Four circuit boards stand as a stack inside a sealed tube of 85 mm bore, and need a base that hangs from the rear end cap and slides in with it. Take the middle of the tube as origin, x across, y aft and z up. The stack's four M3 standoffs rest at x ±23.5, y ±24, with their feet at z -29. The cap's inner face is at y 87. It has M3 threads at x ±10, z -18, between 8 mm cable ports at x 0 and ±20, z -17.3, which must stay open. Round them the cap's skirt, of 76 mm bore, reaches forward to y 77. Two pairs of leak-sensing pins hang from the lowest board to the tube's floor, at x 0, y -48 and at x -7, y 48, and mustn't touch metal. The inside is dry. 1,000 a year.

One laser-cut blank of 1.5 mm 5052-H32 does this with two folds; the alloy bends well at an inside radius equal to its thickness. It stays bare, since the tube is dry.

The plate's top is at z -29, under the standoffs. At 57 mm wide its lower corners reach 41.7 mm from the axis, 0.8 mm inside the bore. It starts at y -30, so the front leak pins pass ahead of it, and an 8 mm hole clears the rear pair.

Aft of the boards the plate narrows to two tabs that fold up against the cap. At full width it would hit the cap's skirt; the tabs' lower corners reach 33.8 mm from the axis, 4.2 mm inside it. Each tab is 9 mm wide and centred on its screw, which leaves 1.5 mm to the ports on either side. The 11 mm gap between the tabs keeps the middle port's wires free. The holes are 3.4 mm, for M3 screws with some play.

The model, in CadQuery:

```python
"""Board tray."""

import cadquery as cq

SIDES = (1, -1)
TUBE_Y = (148, 336)
TUBE_LENGTH = TUBE_Y[1] - TUBE_Y[0]
CAP_FLANGE = 2
CAP_PLATE = 9
TRAY_T, TRAY_TOP, TRAY_W, TRAY_BEND_R = 1.5, -29, 57, 1.5
TRAY_SCREWS = [(s * 10, -18) for s in SIDES]
TRAY_END = TUBE_LENGTH / 2 + CAP_FLANGE - CAP_PLATE
BOARD_LENGTH = 104
LEAK_PROBES = [(0, -48), (-7, 48)]
BOARD_HOLES = [(x, y) for x in (-23.5, 23.5) for y in (-24, 24)]


def both_halves(points):
    return points + [(-x, z) for x, z in reversed(points)]


TRAY_TAB, TRAY_TAB_TOP, TRAY_FORK, TRAY_PROBE_R = 9, -13, 68, 4
TRAY_PLAN = [(TRAY_W / 2, BOARD_HOLES[0][1] - 6), (TRAY_W / 2, BOARD_LENGTH / 2), (TRAY_SCREWS[0][0] + TRAY_TAB / 2, TRAY_FORK)]

tray = (
    cq.Workplane("XY", origin=(0, 0, TRAY_TOP))
    .polyline(both_halves(TRAY_PLAN)).close()
    .pushPoints(BOARD_HOLES).circle(1.7)
    .pushPoints([LEAK_PROBES[1]]).circle(TRAY_PROBE_R)
    .extrude(-TRAY_T)
)

knee, heel = (TRAY_END - TRAY_T, TRAY_TOP), (TRAY_END, TRAY_TOP - TRAY_T)
for x, z in TRAY_SCREWS:
    tab = (
        cq.Workplane("YZ", origin=(x - TRAY_TAB / 2, 0, 0))
        .polyline([(TRAY_FORK, heel[1]), heel, (heel[0], TRAY_TAB_TOP), (knee[0], TRAY_TAB_TOP), knee, (TRAY_FORK, knee[1])])
        .close()
        .extrude(TRAY_TAB)
        .edges(cq.selectors.NearestToPointSelector((x, *heel))).fillet(TRAY_BEND_R + TRAY_T)
        .edges(cq.selectors.NearestToPointSelector((x, *knee))).fillet(TRAY_BEND_R)
    )
    screw = cq.Workplane("XZ", origin=(x, TRAY_END, z)).circle(3.4 / 2).extrude(TRAY_T)
    tray = tray.union(tab.cut(screw))

result = tray
```
